This tube feeds oil through a 1.3 mm cotton wick to a glass cutter's wheel and guides the sliding head that carries the wheel. Measured from the grip's nose face, positive towards the glass, a brass neck holds it in a 4.5 mm H7 bore from -10.5 to 10.5 mm. From -11 to -13 mm it passes into the oil tank through a D-shaped hole, 4.64 mm across with its flat 1.3 mm off the axis on the front side, which must set its direction.

The head has a 4.5 mm H7 bore, 26.3 mm deep. Its top is at 16.5 mm at rest and 14.5 mm when pressed. A screw point in its front, 1.5 mm across, lies 10 mm below that top and ends 1.5 mm from the axis; the tube must stop it at rest and allow 2 to 3° of swivel each way. The wheel brings 30 N sideways at 45 mm. Quantity: 200,000 a year.

The sideways load bends the tube most where it leaves the neck, at 10.5 mm: 30 N × 34.7 mm on a 4.44 mm section with a 1.2 mm bore is 122 MPa. Half-hard brass yields at about 310 MPa, so brass will do.

A 1.2 mm bore grips the wick lightly, but over 54 mm it is too deep to drill. I start from tube drawn with that bore, which this volume justifies, and turn the outside. It is 4.44 mm where the head slides and 4.53 mm h7 over 6 mm for a press fit in the neck. The end at 40 mm stays 0.8 mm off the bottom of the head's bore.

A keyway 1.7 mm wide takes the screw's point. Its lower end stops the head at rest, its sides allow 2.8° each way, and 0.5 mm is spare at the top. A flat on the tail, milled in the same set-up and at the same depth, keys into the D-shaped hole.

The model, in FreeCAD:

```python
"""Wick tube."""

import FreeCAD as App
import Part
from FreeCAD import Vector

EDGE = 0.3
NECK_L = 14.5
SPIGOT_L = 10.5
SEAT_Z = 10.5
BORE_D = 4.5  # reamed H7 in neck and head
SHANK_D, SHANK_L = BORE_D + 0.03, 6  # h7: a plain press fit, oil-tight without sealant
SLIDE_D = BORE_D - 0.06  # running fit
TUBE_START, TUBE_END, TUBE_BORE = -14, 40, 1.2
FLAT_X = 1.2  # floor of the keyway, and of the flat that sets the wheel in the handle's plane
KEYWAY_W, KEYWAY_SPARE = 1.7, 0.5  # its sides stop the swivel, its lower end the head
STROKE = 2
SCREW_Z = 10
DOG_D = 1.5
HEAD_Z = NECK_L + STROKE
KEYWAY_END = HEAD_Z + SCREW_Z + DOG_D / 2
KEYWAY_L = DOG_D + STROKE + KEYWAY_SPARE

shank = Part.makeCylinder(SHANK_D / 2, SHANK_L, Vector(0, 0, SEAT_Z - SHANK_L))

r = KEYWAY_W / 2
bottom = KEYWAY_END - KEYWAY_L
p1 = Vector(FLAT_X, -r, bottom + r)
p2 = Vector(FLAT_X, r, bottom + r)
p3 = Vector(FLAT_X, r, KEYWAY_END - r)
p4 = Vector(FLAT_X, -r, KEYWAY_END - r)
slot = Part.Wire([
    Part.Arc(p1, Vector(FLAT_X, 0, bottom), p2).toShape(),
    Part.LineSegment(p2, p3).toShape(),
    Part.Arc(p3, Vector(FLAT_X, 0, KEYWAY_END), p4).toShape(),
    Part.LineSegment(p4, p1).toShape(),
])
keyway = Part.Face(slot).extrude(Vector(BORE_D, 0, 0))

flat = Part.makeBox(
    BORE_D, BORE_D, -SPIGOT_L - TUBE_START, Vector(FLAT_X, -BORE_D / 2, TUBE_START)
)

tube = Part.makeCylinder(SLIDE_D / 2, TUBE_END - TUBE_START, Vector(0, 0, TUBE_START))
rims = [e for e in tube.Edges if isinstance(e.Curve, Part.Circle)]
tube = tube.makeChamfer(EDGE, rims)
tube = tube.fuse(shank)
bore = Part.makeCylinder(TUBE_BORE / 2, TUBE_END - TUBE_START, Vector(0, 0, TUBE_START))
tube = tube.cut(bore).cut(keyway).cut(flat)

result = tube
Part.show(result)
```
